Keep a ball bearing on the end of a crank pin in a small air compressor running at 3,000 rpm.

The bearing has an 8 mm bore and is 6 mm wide. Its inner ring measures 11.5 mm across, and its outer ring starts at 11.6 mm and turns against it. The pin ends 0.2 mm below the bearing's outer face and has an M4 thread in its centre. A button-head screw, 7.6 mm across the head, is secured there with thread locker.

What is wanted is the piece between screw and bearing:
- it clamps the inner ring and never touches the outer one;
- side forces are small, as the piston's push is radial;
- it works in warm air with traces of grease;
- four are needed a year.

The screw's head is 7.6 mm across and the pin 8 mm, so the head alone would miss the bearing's ring. A plain washer bridges the step.

Its outside diameter is 11 mm. That overlaps the inner ring by 1.5 mm all round from the pin's edge, yet stays 0.3 mm in radius inside the outer ring. The 4.3 mm bore centres it on the M4 screw closely enough to keep that gap: the play is 0.15 mm each way. Because the pin ends 0.2 mm low, the washer presses on the ring and not on the pin.

It is 2 mm thick. The load passes from the screw's head outward to the ring, which tries to dish the washer, and at 1 mm the bending stress would be four times as high.

It is laser cut from 304 sheet and tumbled, since a burr would tilt it on the ring.

CAD program (build123d, mm):

```python
"""Crank washer."""

from build123d import *

CRANK_WASHER = (11, 4.3, 2)
LOW = (Align.CENTER, Align.CENTER, Align.MIN)
Z = Vector(0, 0, 1)


def boss(at, along, d, length, mode=Mode.ADD):
    with Locations(Plane(at, z_dir=along)):
        Cylinder(d / 2, length, align=LOW, mode=mode)


def hole(at, along, d, depth):
    boss(at, along, d, depth, Mode.SUBTRACT)


def make_ring(outside, bore, height):
    """Washers, spacers, bushes and bearing rings."""
    with BuildPart() as ring:
        Cylinder(outside / 2, height, align=LOW)
        hole((0, 0, 0), Z, bore, height)
    return ring.part


result = make_ring(*CRANK_WASHER)
```
